A lift's swinging arm hangs on a vertical pin by two lugs. This is the upper one, which takes the pull.

Datum: the pin's axis; x runs along the arm, y towards the side on which its tube is offset.
- Pin 37.5 mm. The carriage's plate above has its underside 22 mm over the arm's root frame.
- The root frame's flat steel top spans x = 80 to 215, y = 60 to 160.
- Pull in the proof test: 153 kN, horizontal.
- With the arm straight out, a fixed corner of the carriage stands at (-85, 52). The arm must stop against it after swinging 80 degrees towards +y.
- Another fixed corner stands at (40, -119). The arm must swing at least 65 degrees that way.

Left and right arms are mirror images. 2,000 a year in all, for a wet workshop.

The lug is a cranked plate of 20 mm S355, laser-cut, which leaves 2 mm under the carriage's plate. Having no countersinks or bends, it serves the opposite arm turned over.

Round the 38 mm pin hole lies an ear of 52 mm radius. The 33 mm on either side of the hole carries the pull at 153 kN / (2 x 33 x 20) = 116 MPa, and the pin bears at about 204 MPa.

The two swings shape the edges. The inner edge leaves the ear on a tangent and runs straight to (215, 45), so the arm turns 72 degrees before it meets the inner corner. The outer edge has a hollow at (36, 93). That is where the carriage's corner arrives at 80 degrees, so it seats in the hollow and the arm stops.

The plate covers the root frame's whole top, starting 5 mm before it to give the weld a ledge. It is powder coated after welding, with the pin hole masked.

The model, in FreeCAD:

```python
"""Front upper lug. The hollow of its outer edge meets the carriage's fixed corner, and ends the swing towards +y."""

import FreeCAD as App
import Part
from FreeCAD import Vector
from math import acos, atan2, cos, degrees, hypot, radians, sin

CAR_FRONT = 25
PLATE_T = 20
PIN_X = 110
PIN_HOLE = 38
EAR_R = 52
OUTER = (100, 100, 8)
ROOT_X = 80
CRANK = 110
CRANK_END = 215
FRONT_SWING = (-72.4, 80)


def polar(r, angle):
    return r * cos(radians(angle)), r * sin(radians(angle))


def lug(outline):
    points = [Vector(x, y, 0) for x, y in outline]
    ear = Part.Arc(points[-1], Vector(-EAR_R, 0, 0), points[0]).toShape()
    arm = Part.makePolygon(points)
    plate = Part.Face(Part.Wire(arm.Edges + [ear])).extrude(Vector(0, 0, PLATE_T))
    return plate.cut(Part.makeCylinder(PIN_HOLE / 2, PLATE_T + 2, Vector(0, 0, -1)))


def cranked(outer_corners):
    """A front lug's outline: its inner edge leaves the ear on a tangent."""
    toe = (CRANK_END, CRANK - OUTER[0] / 2 - 15)
    return [polar(EAR_R, degrees(atan2(toe[1], toe[0]) - acos(EAR_R / hypot(*toe)))), toe, *outer_corners, (0, EAR_R)]


side = CRANK + OUTER[0] / 2
tip = (CAR_FRONT - PIN_X, EAR_R)
hollow = polar(hypot(*tip), degrees(atan2(tip[1], tip[0])) - FRONT_SWING[1])

result = lug(cranked([(CRANK_END, side), (ROOT_X - 5, side), hollow]))
Part.show(result)
```
